- Closes the drive end of a ball screw axis and carries its motor.
- Datum: middle of the body's bottom edge; y across, z up.
- Body end: 150 mm wide, with M5 threads at (±38.5, 9) and (±59, 28). Two 5 mm pins stand 4 mm out at (±23, 6.5).
- Screw axis at (0, 38). The motor must be coaxial with it: NEMA 23, flange 56.4 mm square and 5 mm thick, pilot 38.1 × 1.6 mm, four M4 × 12 screws on a 47.14 mm square.
- The dust cover rests on top: underside at z = 79.5, sloping to lips at z = 72 near the sides, with two ribs 9 mm wide and 6 mm deep at y = ±15.5. M3 screws come down through it at y = ±30.
- Two end stops on M4 studs at (±12, 64), inside; 675 N on each when the axis stalls.
- Motor torque 1.2 N·m. Needed: 400 a year.

Coaxiality decides the process: the pilot bore and the dowel seats must be true to each other, so the plate is milled from 6061 flat bar and bored.

The bore is 38.15 mm for the 38.1 mm pilot. One dowel enters a round hole and the other a slot, so a small error in their spacing does no harm. They set the motor's position; four M5 screws only clamp. Their heads are sunk and lie outside the motor's flange, so they can be reached with the motor on.

Ten millimetres of thickness gives the motor's M4 screws 7 mm of thread. It also leaves 3.5 mm of metal on each side of the M3 threads that enter the top edge for the cover. That edge follows the cover's underside, with notches for the ribs 0.3 mm wider on each side. The stops screw into M4 threads from inside.

The part in OpenSCAD (millimetres):

```openscad
/* Motor end plate. Here x runs across, y up from the bottom edge (the brief's y and z), and z from the body toward the motor. */

$fn = 96;
eps = 0.01;

MODULE_W = 150;
SIDE = MODULE_W / 2;
AXIS_Z = 38;  // screw and motor axis
PITCH = 0.5;  // M3
CORE = 2.5;  // M3
CLEAR = 5.5;  // M5
COUNTERBORE = [9.5, 5.4];  // M5: diameter, depth
TAP_RUNOUT = 3;  // pitches drilled past a blind thread
DRILL_POINT = 118;
LEAD_IN = 0.5;
PIN_LEAD_IN = 0.3;
DOWEL_L = 12;
DOWEL_SLIP = 5.02;
DOWEL_DRILL = 4.8;
REAM_RUNOUT = 0.8;
DOWEL_IN = 8;  // pressed this deep
DOWEL_ROOM = DOWEL_L - DOWEL_IN + 0.5;  // blind hole for the end that stands out
DOWEL_SLOT_L = 7;  // takes the second pin of a pair, whatever their pitch
DOWEL_SLOT_W = 5.03;
PORTS = [[38.5, 9], [59, 28]];  // screw ports for the end plates
COVER_Z = 82;
COVER_T = 2.5;
CROWN_Y = 45;
EAVE_Y = 67;
EAVE_Z = 78;
COVER_Y = 72;
COVER_LIP_Z = 72;
RIB_Y = 15.5;
RIB_W = 9;
RIB_H = 6;
COVER_SCREW_Y = 30;  // without its four screws the cover slides out lengthwise
COVER_PLAY = 0.3;
END_T = 10;
END_R = 1.5;
NOTCH_R = 2.5;
END_H = COVER_Z - COVER_T;
COVER_THREAD = 9;
SUPPORT_FOOT = 25;
SUPPORT_BOLTS = 46;
SUPPORT_Z = AXIS_Z - SUPPORT_FOOT;
MOTOR_HOLES = 47.14;
PILOT_BORE = 38.15;
MOTOR_STOP_Y = 12;
STOP_Z = 64;

function grid(dx, dy, nx = 2, ny = 2, x0 = 0, y0 = 0) =
    [for (j = [0:ny - 1], i = [0:nx - 1])
        [x0 + (i - (nx - 1) / 2) * dx, y0 + (j - (ny - 1) / 2) * dy]];

PORT_HOLES = [for (s = [-1, 1], p = PORTS) [s * p[0], p[1]]];
END_DOWELS = grid(SUPPORT_BOLTS, 0, ny = 1, y0 = SUPPORT_Z / 2);
MOTOR_SCREWS = grid(MOTOR_HOLES, MOTOR_HOLES, y0 = AXIS_Z);
MOTOR_STOPS = grid(2 * MOTOR_STOP_Y, 0, ny = 1, y0 = STOP_Z);

function xy(p) = [p[0], p[1]];
function unit(v) = v / norm(v);

// The arc of radius r that rounds corner p between its neighbours a and b.
function arc(a, p, b, r) =
    let (u = unit(a - p), v = unit(b - p),
         half = acos(u * v) / 2,
         centre = p + unit(u + v) * r / sin(half),
         start = p + u * r / tan(half) - centre,
         from = atan2(start[1], start[0]),
         turn = (180 - 2 * half) * sign(cross(v, u)),
         n = ceil($fn * abs(turn) / 360))
    [for (i = [0:n]) centre + r * [cos(from + turn * i / n), sin(from + turn * i / n)]];

// A polygon through corners [x, y, radius].
module outline(points) {
    n = len(points);
    polygon([for (i = [0:n - 1])
        each arc(xy(points[(i + n - 1) % n]), xy(points[i]), xy(points[(i + 1) % n]), points[i][2])]);
}

function both_sides(half) =
    concat(half, [for (i = [len(half) - 1:-1:0]) [-half[i][0], half[i][1], half[i][2]]]);

function point_length(d) = d / 2 / tan(DRILL_POINT / 2);

function tap_drill_depth(depth) = depth + TAP_RUNOUT * PITCH;

// A blind tapped hole.
module tapped(size, depth) {
    r = CORE / 2;
    bottom = tap_drill_depth(depth);
    rotate_extrude()
        polygon([[0, eps], [size / 2, eps], [size / 2, -depth], [r, -depth],
                 [r, -bottom], [0, -bottom - point_length(2 * r)]]);
}

// A 45 degree chamfer on the mouth of a hole.
module lead_in(d, size = LEAD_IN) {
    translate([0, 0, -size])
        cylinder(h = size + eps, r1 = d / 2, r2 = d / 2 + size + eps);
}

// A flat-bottomed hole.
module sunk(d, depth) {
    translate([0, 0, -depth])
        cylinder(h = depth + eps, d = d);
}

// A blind dowel hole with its lead-in.
module reamed(d, depth, runout = REAM_RUNOUT) {
    r = DOWEL_DRILL / 2;
    bottom = depth + runout;
    rotate_extrude()
        polygon([[0, eps], [r, eps], [r, -bottom], [0, -bottom - point_length(2 * r)]]);
    sunk(d, depth);
    lead_in(d, PIN_LEAD_IN);
}

// Stretches a round cutter to the slot for the second pin of a pair.
module dowel_slot() {
    hull()
        for (s = [-1, 1])
            translate([s * (DOWEL_SLOT_L - DOWEL_SLOT_W) / 2, 0, 0])
                children();
}

// Seats for two standing dowels in the face z = 0, with their lead-ins.
module hole_and_slot(pair, depth = DOWEL_ROOM) {
    translate(pair[0])
        rotate([180, 0, 0])
            reamed(DOWEL_SLIP, depth);
    translate(pair[1])
        rotate([180, 0, 0]) {
            dowel_slot() sunk(DOWEL_SLOT_W, depth);
            dowel_slot() lead_in(DOWEL_SLOT_W, PIN_LEAD_IN);
        }
}

// A through hole for a sunk ISO 4762 screw.
module counterbored(through) {
    sunk(CLEAR, through);
    sunk(COUNTERBORE[0], COUNTERBORE[1]);
}

module up(points, z) {
    for (p = points)
        translate([p[0], p[1], z])
            children();
}

UNDER_COVER = [[CROWN_Y - 0.2, END_H], [EAVE_Y - 1.2, EAVE_Z - 2.3], [COVER_Y - COVER_T, COVER_LIP_Z]];

module end_plate_outline() {
    crown_y = UNDER_COVER[0][0];
    eave = UNDER_COVER[1];
    lip = UNDER_COVER[2];
    p = COVER_PLAY;
    near = RIB_Y - RIB_W / 2 - p;
    far = RIB_Y + RIB_W / 2 + p;
    under = END_H - RIB_H - p;
    outline(both_sides([
        [SIDE, 0, END_R], [SIDE, lip[1] - p, END_R], [lip[0], lip[1] - p, NOTCH_R],
        [eave[0], eave[1] - p, 3], [crown_y - 2, END_H, 5],
        [far, END_H, 1], [far, under, NOTCH_R], [near, under, NOTCH_R], [near, END_H, 1]
    ]));
}

// z = 0 seats on the body.
module end_plate(stops) {
    difference() {
        linear_extrude(END_T) end_plate_outline();
        up(PORT_HOLES, END_T) counterbored(END_T + eps);
        up(stops, END_T) sunk(4, END_T + eps);
        for (s = [-1, 1])
            translate([s * COVER_SCREW_Y, END_H, END_T / 2])
                rotate([-90, 0, 0])
                    tapped(3, COVER_THREAD);
    }
}

difference() {
    end_plate(MOTOR_STOPS);
    translate([0, AXIS_Z, END_T]) {
        sunk(PILOT_BORE, END_T + eps);
        lead_in(PILOT_BORE);
    }
    up(MOTOR_SCREWS, END_T) sunk(4, END_T + eps);
    hole_and_slot(END_DOWELS);
}
```
